- The non-slip covering of a truck's fold-down driver's platform, round a pressure pad that senses the driver.
- Datum: the hinge axis and the centre line, seen on the tread.
- Tread: flat iron from 30 to 448 mm out, 570 mm wide at the hinge side and 512 at the far edge. A notch 165 mm wide runs in to 148.
- Pad: 440 x 240 x 8 mm, corner radius 6, centred 298 out. The driver must not feel an edge round it.
- Pad's lead: 4 mm thick, it leaves toward the hinge 112 left of the centre line and lies on the tread.
- A steel lever lies on the tread from 246 to 266 right, up to 102 out.
- When the platform is folded, two hinge stops lie against the tread up to 41 out, and the tip of a switch, 12 mm in diameter, stands 2.5 mm off the bare iron, 89 left and 54 out. The hinge lets the platform shift 1.5 mm to either side.
- Wet or oily shoes; the platform hangs upright most of the time.
- Quantity: 150 a year.

Shoes bring oil, so the mat is NBR rubber. Oil does not harm it, but a smooth top is slippery under a wet or oily shoe. So the sheet is moulded with round studs, 7 mm across and 1 mm high at a pitch of 16, and the sole presses water and oil into the 9 mm between them. It is 8 mm thick over the studs, the same as the pressure pad, so pad and studs make one level surface. A flat sheet with a fixed outline is quickly cut on a steel-rule die, which makes the outline and all openings in one stroke. It is glued down, since it hangs upright when the platform is folded.

The outline follows the tread 14 mm inside its edge, round the notch as well. This clears the hinge stops by 3 mm. It would clear the switch by only 1.5, and the platform's side play takes all of that, so the mat could catch on the switch. Its edge left of the notch is therefore cut back to 100 mm from the centre line, from the hinge side up to 65 out. The switch reaches 95 left and 60 out, so 5 mm are free, and beside it 3.5 after the play, for cutting and gluing. The pad's window is 441 x 241 mm, half a millimetre free on each side. That leaves a strip of about 15 mm at the far edge and another between pad and notch. The sheet is laid on the die so that a row of studs runs along each.

A slot 6 mm wide runs from the window to the hinge side for the 4 mm lead, which then lies below the surface. The slot opens the frame on one side only, so the mat stays in one piece. The right corner is cut away up to 110 out, 8 mm clear of the lever.

The model, in FreeCAD:

```python
"""Platform mat, upright as on the folded platform: x runs to the right, z out from the hinge axis. Its glued back lies on y = 0, and its top faces -y."""

import math
import FreeCAD as App
import Part
from FreeCAD import Vector

PLATFORM_LOW, PLATFORM_END, PLATFORM_HALF, PLATFORM_TIP = 30, 448, 285, 256  # from the hinge
NOTCH_HALF, NOTCH_TOP = 82.5, 148
LEVER_X = 246
LEVER_SCREWS = (66, 90)
MAT_T, SAFETY_MAT, SAFETY_MAT_Z, MAT_LEAD_X = 8, (440, 240), 298, -112  # a pressure mat in the tread senses the rider
STUD_D, STUD_H, STUD_PITCH, STUDS, STUDS_Z = 7, 1, 16, (34, 24), 242  # for grip; a row runs along each of the two narrow strips
SWITCH_CUT = (-100, 65)  # keeps the edge 5 clear of the platform switch


def corners(points):
    """Lines and arcs through corners (x, z) or (x, z, radius)."""
    spots, stops = [Vector(p[0], 0, p[1]) for p in points], []
    for k, p in enumerate(points):
        here, radius = spots[k], p[2] if len(p) > 2 else 0
        if not radius:
            stops.append((here, None, here))
            continue
        back = (spots[k - 1] - here).normalize()
        on = (spots[(k + 1) % len(spots)] - here).normalize()
        half = math.acos(back.dot(on)) / 2
        reach = radius / math.tan(half)
        middle = here + (back + on).normalize() * (radius / math.sin(half) - radius)
        stops.append((here + back * reach, middle, here + on * reach))
    edges = []
    for k, (first, middle, last) in enumerate(stops):
        if middle is not None:
            edges.append(Part.Arc(first, middle, last).toShape())
        following = stops[(k + 1) % len(stops)][0]
        if (following - last).Length > 1e-6:
            edges.append(Part.LineSegment(last, following).toShape())
    return edges


def contour(points):
    return Part.Face(Part.Wire(corners(points)))


def both_sides(points):
    """A right half, closed by its mirror image."""
    return points + [(-p[0], *p[1:]) for p in reversed(points) if p[0]]


def pad(x0, x1, z0, z1, radius=0):
    face = contour([(x0, z0, radius), (x1, z0, radius), (x1, z1, radius), (x0, z1, radius)])
    return face.extrude(Vector(0, -MAT_T, 0))


def platform_outline(inset=0):
    low = PLATFORM_LOW + inset
    return contour(both_sides([
        (NOTCH_HALF + inset, NOTCH_TOP + inset, 12 + inset),
        (NOTCH_HALF + inset, low, 8),
        (PLATFORM_HALF - inset, low, 8),
        (PLATFORM_TIP - inset, PLATFORM_END - inset, 42 - inset),
    ]))


mat = platform_outline(14).extrude(Vector(0, -MAT_T, 0))
half_x, half_z = (SAFETY_MAT[0] + 1) / 2, (SAFETY_MAT[1] + 1) / 2
mat = mat.cut([
    pad(LEVER_X - 8, PLATFORM_HALF, 0, LEVER_SCREWS[1] + 20, 6),
    pad(-half_x, half_x, SAFETY_MAT_Z - half_z, SAFETY_MAT_Z + half_z, 6),
    pad(MAT_LEAD_X - 3, MAT_LEAD_X + 3, 0, SAFETY_MAT_Z),  # its lead
    pad(SWITCH_CUT[0], 0, 0, SWITCH_CUT[1], 6),
]).removeSplitter()

# the room between the studs; the die cuts through those at the edge
stud_base = -(MAT_T - STUD_H)
room = Part.makeBox(2 * PLATFORM_HALF, MAT_T, PLATFORM_END,
                    Vector(-PLATFORM_HALF, stud_base - MAT_T, STUDS_Z - PLATFORM_END / 2))
studs = []
for i in range(STUDS[0]):
    for j in range(STUDS[1]):
        x = (i - (STUDS[0] - 1) / 2) * STUD_PITCH
        z = STUDS_Z + (j - (STUDS[1] - 1) / 2) * STUD_PITCH
        studs.append(Part.makeCylinder(STUD_D / 2, MAT_T, Vector(x, stud_base, z), Vector(0, -1, 0)))
room = room.cut(Part.Compound(studs))
mat = mat.cut(room).removeSplitter()

result = mat
Part.show(result)
```
